A gearmotor's shaft has to turn a sprocket made of two separate discs, and this part joins them on a small indoor robot. From its motor end as zero, the 4 mm shaft, 3.5 mm over its flat, reaches 11.1 mm in; the inner disc lies between 9.1 and 11.0 mm and has a 10.15 mm bore with a flat 4.275 mm from the axis; the outer disc's near face is at 39 mm and has only a 4.2 mm hole. Three 28 mm spacers, screwed to both discs, hold them apart and make them turn together. The heads of the motor's fixing screws stand 5.75 mm from the axis up to 1.5 mm, and must be cleared as it turns. It passes 0.76 N m at stall in either direction and must come off with a hex key; 4,000 a year.

I turn this to 10 mm from 6061-T6 bar, which mills and taps cleanly, and then cut one flat and two cross holes.

The shaft's bore is reamed to 4.02 mm for 12 mm, just past the shaft's end. Two M3 set screws, at 2.5 and 6.5 mm, press on the shaft's flat. They are 3 mm long and end 0.5 mm below the surface, because the motor's screw heads pass only 0.75 mm away.

From 8.5 mm outward a flat is milled 4.2 mm from the axis. It starts 0.6 mm before the inner disc and runs to the end, so the disc slides on and is keyed. At stall the flat's edge pushes with about 0.76 / 0.0027 = 280 N.

The outer end is square at 39 mm and tapped M4 for 16 mm, so that one screw draws the outer disc against it. The thread's drilled hole runs on into the bore, so the part is open from end to end.

The model, in FreeCAD:

```python
"""Hub. From the motor's end at z = 0 to the outer disc; flat and set screws look to -x."""

import FreeCAD as App
import Part
from FreeCAD import Vector

TAP_DRILL = {2: 1.6, 3: 2.5, 4: 3.3}
DRILL_POINT = 0.3
CHAMFER = 0.3
WHEEL_Y = 109.5  # middle of wheels and sprocket
SPROCKET_GAP = 28
HUB_D, HUB_Y, HUB_BORE_L, HUB_M4 = 10, 84.5, 12, 16
HUB_BORE, HUB_DRILL, REAM_SHORT = 4.02, 3.8, 0.6  # reamed for the motor's shaft
HUB_FLAT = 4.2
HUB_FLAT_FROM = 8.5
SET_SCREWS = (2.5, 6.5)
HUB_L = WHEEL_Y + SPROCKET_GAP / 2 - HUB_Y

r, c, core, drilled = HUB_D / 2, CHAMFER, TAP_DRILL[4] / 2, HUB_BORE_L + REAM_SHORT
points = [(HUB_BORE / 2 + c, 0), (r - c, 0), (r, c), (r, HUB_L - c), (r - c, HUB_L), (2, HUB_L), (2, HUB_L - HUB_M4),
          (core, HUB_L - HUB_M4), (core, drilled + (HUB_DRILL - 2 * core) * DRILL_POINT), (HUB_DRILL / 2, drilled),
          (HUB_DRILL / 2, HUB_BORE_L), (HUB_BORE / 2, HUB_BORE_L), (HUB_BORE / 2, c)]
profile = Part.Face(Part.makePolygon([Vector(x, 0, z) for x, z in points + points[:1]]))
hub = profile.revolve(Vector(0, 0, 0), Vector(0, 0, 1), 360)
hub = hub.cut(Part.makeBox(r, HUB_D, HUB_L, Vector(-HUB_FLAT - r, -HUB_D / 2, HUB_FLAT_FROM)))
for z in SET_SCREWS:
    hub = hub.cut(Part.makeCylinder(1.5, HUB_D, Vector(0, 0, z), Vector(-1, 0, 0)))

result = hub
Part.show(result)
```
